Please design the fitting through which a blimp's gas cell is filled. It joins the cell's polypropylene-faced film, 0.035 mm thick, at a round hole of 20 mm, and it must not leak helium.

Outside, it receives a bought check valve with an M16 × 1.5 thread 12 mm long, under a hexagon 24 mm across flats. An O-ring of 16 mm bore and 2 mm cord seals between the two. The valve is tightened by hand and a hose is pushed onto it, so the fitting must spread that load into the film. Cell pressure stays below 40 Pa. We build 25 craft a year, one fitting on each.

The film decides the material. Its outer layers are polypropylene, so a neck of the same plastic can be heat-sealed to it without glue.

A flange 34 mm across and 1.5 mm thick lies on the film. Round the 20 mm hole that leaves a sealing ring 7 mm wide, which also spreads the pull of the hose. A spigot of 19.6 mm, 1 mm high, centres the neck in the hole while it is sealed.

The body is 24 mm across and 18 mm long, so the M16 thread has 4 mm of wall round it. The thread runs right through and takes the valve's full length. At the mouth a seat 21.2 mm wide and 1.6 mm deep squeezes the 2 mm cord by a fifth when the hexagon comes down on the rim.

All of it is round about one axis, so it is turned from rod. At 25 a year a mould would not pay.

CAD program (CadQuery, mm):

```python
"""Fill neck."""

import cadquery as cq

NECK_D = 24
NECK_L = 18
NECK_FLANGE = 34
NECK_FLANGE_T = 1.5
NECK_THREAD = 16
NECK_SPIGOT = 19.6
NECK_SPIGOT_H = 1
SEAL_SEAT_D = 21.2
SEAL_SEAT_H = 1.6

flange = cq.Workplane("XY").circle(NECK_FLANGE / 2).extrude(NECK_FLANGE_T)
barrel = cq.Workplane("XY").circle(NECK_D / 2).extrude(NECK_L)
spigot = cq.Workplane("XY").circle(NECK_SPIGOT / 2).extrude(-NECK_SPIGOT_H)

neck = (
    flange.union(barrel)
    .union(spigot)
    .faces(">Z")
    .workplane()
    .cboreHole(NECK_THREAD, SEAL_SEAT_D, SEAL_SEAT_H)  # M16 x 1.5, and the O-ring's seat
)

result = neck
```
